Design the guard round a small string reel that is worn on a finger-tracking glove. It keeps the 0.8 mm string in its groove and fingers off the turning spool. Measured along the axis from the reel's mounting face, the spool has a radius of 14.5 from 7.2 to 12.2, then narrows to 12.8 and ends at 15, give or take 0.5. The guard mounts by hand on a fixed rim of radius 15.25 between 5.4 and 6.2, with a 45° underside, a 0.4 bevel on top and 18 notches 0.35 deep. The string leaves at 10.2 in a direction that differs from finger to finger, so the guard must be set by turning and then hold against 50 N mm. On one finger the string leaves slantwise, shifting some 6° round the axis on its way out. The holder beside it leaves room up to radius 17.

The guard must go on by hand, turn, and then stay put, so it is a snap ring. Two barbs, each 30° long, catch 0.4 mm behind the rim. The seat has 0.35 of play, which lets the ring go oval as they pass. Once on, the barbs draw it down on the rim's bevel, and that centres it. Two pips click into the notches every 20°.

The bore is 0.4 larger in radius than the spool. That is half the string's thickness, so a loose turn can't slip down the side. The inside of the front stands 1 mm ahead of the spool's face, twice the shaft's stray. A bare lip there would leave an opening 26.4 across, and a fingertip reaches 1 mm into that with ease and brakes the spool. So the front is closed, 1 thick, and takes knocks first. It clears the longest shaft by 0.5, and its edge slopes at 45°, so that no string catches on it. The barbs sit at the other end, where the ring can still go oval: the thin front only bends into a slight saddle. The opened thumb would brush even a bare lip on the index finger's guard, so the glove's designer is asked to set that reel 2 mm further back along its axis: 1 mm makes room for the front, and 1 mm clears the thumb.

The string's hole has a 2.8 throat and is rounded through the wall against chafing. A slot 10° long, rounded in the same way, gives the slanting string its room.

PLA, printed front down in 0.1 layers, forms the barbs finely and lets the ring bend along its layers.

The part in build123d (millimetres):

```python
"""Cover."""

from build123d import *

SHAFT_END = 15
RIM_R = 30.5 / 2
RIM_Z = 5.4
RIM_T = 0.8
SPOOL_R = 14.5
SPOOL_FACE_R = 12.8
GROOVE_Z = 10.2
COVER_R, COVER_BACK, COVER_EDGE, COVER_ROUND, COVER_BLEND, LIP_T = 16.5, 4, 2.6, 0.6, 2, 1.6
FRONT_T = 1  # the closed front keeps fingers off the spool's face
GUARD = 1  # the front's inside stands this far before the spool's face, twice the shaft's stray: a holder that leans over meets the cover, and the spool still turns
SPOOL_PLAY, RIM_PLAY = 0.4, 0.35  # with bush, pips and shaft all off centre, the gap round the spool stays within 0.23 to 0.57
RIM_CONE = 0.4  # the barbs draw the cover down on this cone of the rim, which centres it; RIM_PLAY is only room to go oval
BARB, BARB_ARC, BARB_ANGLES = 0.4, 30, (90, 270)  # the cover goes oval to pass the rim
PIP = 0.3
PIP_D = 1.4
PIP_AT = RIM_R - PIP + PIP_D / 2
EXIT_THROAT, EXIT_MOUTH = 2.8, 3.8
SLOT_ANGLE, SLOT_ARC = 80, 10  # the index cover's hole faces away from the finger and stays empty: that string leaves slantwise by a slot this far on
ON_FLOOR = (Align.CENTER, Align.CENTER, Align.MIN)

bore, lip, seat, under_lip = SPOOL_R + SPOOL_PLAY, SPOOL_FACE_R + SPOOL_PLAY, RIM_R + RIM_PLAY, SHAFT_END + GUARD - LIP_T
front = SHAFT_END + GUARD + FRONT_T
cone = RIM_Z + RIM_T - RIM_CONE - RIM_PLAY  # where the cone that sits on the rim leaves the seat
with BuildPart() as cover:
    with BuildSketch(Plane.XZ) as section:
        Polygon((seat, COVER_BACK), (COVER_R, COVER_BACK), (COVER_R, front - COVER_EDGE), (COVER_R - COVER_EDGE, front), (0, front), (0, front - FRONT_T), (lip, front - FRONT_T), (lip, under_lip),
                (bore, under_lip - (bore - lip)), (bore, cone + seat - bore), (seat, cone), align=None)
        fillet(section.vertices().group_by(Axis.X)[-1].sort_by(Axis.Y)[-1], COVER_BLEND)
        fillet(section.vertices().group_by(Axis.Y)[0].sort_by(Axis.X)[-1], COVER_ROUND)
    revolve(axis=Axis.Z)
    for angle in BARB_ANGLES:  # they snap behind the tensioner's rim, and the cover can still be turned to take up the string
        with BuildSketch(Plane.XZ.rotated((0, 0, angle - BARB_ARC / 2))):
            Polygon((seat, COVER_BACK), (seat + 0.2, COVER_BACK), (seat + 0.2, RIM_Z + RIM_PLAY), (seat, RIM_Z + RIM_PLAY), (RIM_R - BARB, RIM_Z - BARB), align=None)
        revolve(axis=Axis.Z, revolution_arc=BARB_ARC)
        with Locations(Rot(Z=angle) * Pos(PIP_AT, 0, RIM_Z - BARB)):
            Cylinder(PIP_D / 2, RIM_T + 2 * BARB, align=ON_FLOOR)
    inside, outside = bore - 0.2, COVER_R + 0.1
    edge = [(inside, EXIT_MOUTH / 2), ((inside + outside) / 2, EXIT_THROAT / 2), (outside, EXIT_MOUTH / 2)]
    with BuildSketch(Plane.XZ.rotated((0, 0, SLOT_ANGLE - SLOT_ARC))):  # the string's slot and hole, rounded through the wall so that they don't chafe
        with BuildLine():
            arcs = [ThreePointArc(*[(r, GROOVE_Z + side * high) for r, high in edge]) for side in (-1, 1)]
            for end in (0, 1):
                Line(arcs[0] @ end, arcs[1] @ end)
        make_face()
    revolve(axis=Axis.Z, revolution_arc=SLOT_ARC, mode=Mode.SUBTRACT)
    for angle, side, arc in ((0, 1, 360), (SLOT_ANGLE - SLOT_ARC, 1, 180), (SLOT_ANGLE, -1, 180)):
        hole = Plane.XZ.rotated((0, 0, angle))
        with BuildSketch(hole):
            with BuildLine():
                lip_edge = ThreePointArc(*[(r, GROOVE_Z + side * high) for r, high in edge])
                Polyline(lip_edge @ 1, (outside, GROOVE_Z), (inside, GROOVE_Z), lip_edge @ 0)
            make_face()
        revolve(axis=Axis((0, 0, GROOVE_Z), hole.x_dir), revolution_arc=arc, mode=Mode.SUBTRACT)

result = cover.part
```
